- A sheet-steel cap closes the end of a machine's rail bed. This small part joins the cap to the rail pad, and must let the cap come off for service.
- Datum: the end face and top face of the pad, which is 90 mm wide and 15 mm thick.
- Cap: its flat inner face stands upright, 14 mm in front of the pad's end.
- Pad: two M8 threads go through it, 35 mm from its end and 40 mm apart, even about its middle.
- Room: a milled rib on the pad begins 60 mm from its end.
- Load: the cap weighs about 3.7 kg, or 36 N, and hangs mostly in front of the pad.
- Damp air and some grit.
- 240 are needed each year.

The part has to bridge 14 mm and lie flat on the pad, so a plain plate does it: S235, 70 x 70 x 8 mm, laser-cut. It is tumbled, welded by one edge to the cap and painted with it.

From the cap's face, 14 mm of the length crosses the gap and 56 mm lies on the pad. That stops 4 mm short of the rib, so the plate cannot ride up on it. The 70 mm width stays inside the pad's 90 mm and gives the weld a long edge.

Two 9 mm holes clear M8 screws, and two screws keep the cap from turning. With a 20 mm screw, 8 mm of plate leaves 12 mm of thread in the pad.

The cap's weight hardly counts: 36 N x 17 mm on 70 x 8² / 6 = 747 mm³ is under 1 N/mm².

CAD program (FreeCAD, mm):

```python
"""Cap tab."""

import FreeCAD as App
import Part
from FreeCAD import Vector

SIDES = (1, -1)  # right, left
CLEAR = {3: 3.4, 4: 4.5, 5: 5.5, 6: 6.6, 8: 9, 10: 11, 12: 13.5}
CAP_T = 6
CAP_FACE = -20
TAB, TAB_T, TAB_SCREWS, TAB_Y = 70, 8, 40, 35

tab = Part.makeBox(TAB, TAB, TAB_T, Vector(-TAB / 2, CAP_FACE + CAP_T, 0))
holes = [
    Part.makeCylinder(CLEAR[8] / 2, TAB_T, Vector(a * TAB_SCREWS / 2, TAB_Y, 0))
    for a in SIDES
]

result = tab.cut(holes)
Part.show(result)
```
